The rectangular steel tube that forms a robot's main beam is twisted by up to 1 kN m, and each of its ends must stay square. The tube measures 242 × 112 mm inside, with 6 mm inner corners. Two threaded bars, each 25 mm wide and 12 mm high, lie on its floor with their middles 100 mm either side of the centre. They are pushed in from the end after this part is in place. Each beam needs one at both ends, 600 a year in all.

A thin-walled tube under twist tries to lean into a parallelogram at its open end, and a plate fixed all round stops that. It is laser-cut from 5 mm S235 and welded in flush with the end. A tube of this size may be 1.5 mm narrower and 1 mm lower outside, with walls 0.4 mm thicker, which leaves 239.7 × 110.2 mm inside. A plate of 241.6 × 111.6 mm, with 0.2 mm of play on each side in a tube of exact size, would then be 1.9 mm too wide and 1.4 mm too high. So the plate measures 239 × 109.5 mm, which leaves 0.7 mm each way in the smallest tube. In a tube of exact size the gap is 1.5 mm at each side and 1.25 mm above and below; in the largest, 244.3 × 113.8 mm inside, it is 2.7 and 2.2 mm. The plate is tacked in the middle of the tube, and the weld fills the gap. A wall that is dished by more than the gap is jacked out first. Any bead of the tube's seam is ground off where the plate sits.

Two notches in the lower edge let the bars pass. Each is 28 mm wide and 14 mm high, which leaves 1.5 mm beside the bar and at least 2 mm above it. A 130 × 50 mm slot in the middle saves 0.23 kg. The frame round it is still 29.8 mm deep above and below, except at the notches, which lie outside the slot's ends. Both ends of the beam take the same piece.

The part in build123d (millimetres):

```python
"""Bulkhead."""

from build123d import *

BEAM_W, BEAM_H, BEAM_T, BEAM_R = 250, 120, 4, 10
BOLT_X = 100
NUT_BAR = (25, 1260, 12)
BULKHEAD_T = 5
BULKHEAD_GAP = (1.5, 1.25)  # at each side, and above and below: a tube may be 2.3 mm narrower and 1.8 mm lower inside


def row(middle, pitch, count):
    return [middle + pitch * (k - (count - 1) / 2) for k in range(count)]


FRONT = Plane.XZ  # sketches in x and z; its normal is -y


def outline(corners):
    """A polygon; a third number at a corner is its radius."""
    with BuildSketch() as sketch:
        Polygon(*[c[:2] for c in corners], align=None)
        for x, y, *radius in corners:
            if radius:
                fillet(sketch.vertices().sort_by_distance((x, y, 0))[0], radius[0])
    return sketch.sketch


def oblong(x0, x1, y0, y1, *radius):
    return [(x0, y0, *radius), (x1, y0, *radius), (x1, y1, *radius), (x0, y1, *radius)]


def slab(plane, corners, thick, mode=Mode.ADD):
    extrude(plane * outline(corners), amount=thick, dir=plane.z_dir, mode=mode)


def slots(plane, centres, length, width, depth, angle=0):
    with BuildSketch(plane) as sketch:
        with Locations(*centres):
            SlotOverall(length, width, rotation=angle)
    extrude(sketch.sketch, amount=depth, dir=plane.z_dir, mode=Mode.SUBTRACT)


x, z = BEAM_W / 2 - BEAM_T - BULKHEAD_GAP[0], BEAM_H / 2 - BEAM_T - BULKHEAD_GAP[1]
with BuildPart() as bulkhead:
    slab(FRONT, oblong(-x, x, -z, z, BEAM_R - BEAM_T), BULKHEAD_T)
    for middle in (-BOLT_X, BOLT_X):  # ways for the nut bars
        slab(FRONT, oblong(*row(middle, NUT_BAR[0] + 3, 2), -z - 5, NUT_BAR[2] + 2 - z, 1.5), BULKHEAD_T, Mode.SUBTRACT)
    slots(FRONT, [(0, 0)], 130, 50, BULKHEAD_T)

result = bulkhead.part
```
